Six motor leads of a robot arm come together behind its shoulder and run down to the base as one trunk. A clip has to keep them gathered there.

- The trunk is 18 mm across: leads in a soft, slightly springy wrap.
- The clip goes on last, from the side, when both ends of the trunk are already fixed. No tools.
- It must stay where it is put while the arm moves, and come off again for repairs without breaking.
- It hangs free on the trunk and touches nothing else, so only its weight counts: keep it to a few grams.
- The load is the spring of the wrap and the sway of the cable.
- Used indoors. One arm is made a year, with one clip.

Going on from the side means an open ring that snaps over the trunk. Its jaws bend each time, so they must not split between layers. The clip is printed on end: every layer is then a complete C, and the jaws bend along the strands. PETG gives more than PLA before it cracks.

The bore is 17.4 mm, 0.6 less than the trunk, so the clip squeezes the soft wrap and does not slide. The mouth is 14 mm wide. The trunk has to be pressed through it, and the jaws then close past its widest point. Chamfers of 1.5 mm at the mouth lead it in.

The outside is a 22 mm square with rounded corners, which leaves 2.3 mm at the thinnest point of the sides and more toward the corners. A length of 15 mm keeps the clip from tilting on the trunk. A low boss with a dimple stands on its back.

The model, in FreeCAD:

```python
"""Cable clip. Snaps round the trunk and gathers its six leads."""

import math

import FreeCAD as App
import Part
from FreeCAD import Vector

TRUNK_D = 18
HOLDER_W, HOLDER_L, HOLDER_MOUTH, HOLDER_BITE = 22, 15, 14, 0.3  # the cable clip
HOLDER_BOSS, HOLDER_BOSS_H, HOLDER_DIMPLE = 6, 0.8, 2

CORNER_R = 2.5
MOUTH_CHAMFER = 1.5

half = HOLDER_W / 2
flat = half - CORNER_R
mid = flat + CORNER_R * math.sqrt(0.5)
mouth = HOLDER_MOUTH / 2
bore = TRUNK_D / 2 - HOLDER_BITE
lip = math.sqrt(bore**2 - mouth**2)


def point(x, y):
    return Vector(x, y, -HOLDER_L / 2)


# The mouth chamfers run right up to the rounded corners
section = [
    Part.LineSegment(point(mouth, lip), point(mouth, half - MOUTH_CHAMFER)),
    Part.LineSegment(point(mouth, half - MOUTH_CHAMFER), point(flat, half)),
    Part.Arc(point(flat, half), point(mid, mid), point(half, flat)),
    Part.LineSegment(point(half, flat), point(half, -flat)),
    Part.Arc(point(half, -flat), point(mid, -mid), point(flat, -half)),
    Part.LineSegment(point(flat, -half), point(-flat, -half)),
    Part.Arc(point(-flat, -half), point(-mid, -mid), point(-half, -flat)),
    Part.LineSegment(point(-half, -flat), point(-half, flat)),
    Part.Arc(point(-half, flat), point(-mid, mid), point(-flat, half)),
    Part.LineSegment(point(-flat, half), point(-mouth, half - MOUTH_CHAMFER)),
    Part.LineSegment(point(-mouth, half - MOUTH_CHAMFER), point(-mouth, lip)),
    Part.Arc(point(-mouth, lip), point(0, -bore), point(mouth, lip)),
]
wire = Part.Wire([curve.toShape() for curve in section])
clip = Part.Face(wire).extrude(Vector(0, 0, HOLDER_L))

base, down = Vector(0, -half, 0), Vector(0, -1, 0)
boss = Part.makeCone(HOLDER_BOSS / 2, HOLDER_BOSS / 2 - HOLDER_BOSS_H, HOLDER_BOSS_H, base, down)
dimple = Part.makeCylinder(HOLDER_DIMPLE / 2, HOLDER_BOSS_H, base, down)
clip = clip.fuse(boss.cut(dimple))

result = clip
Part.show(result)
```
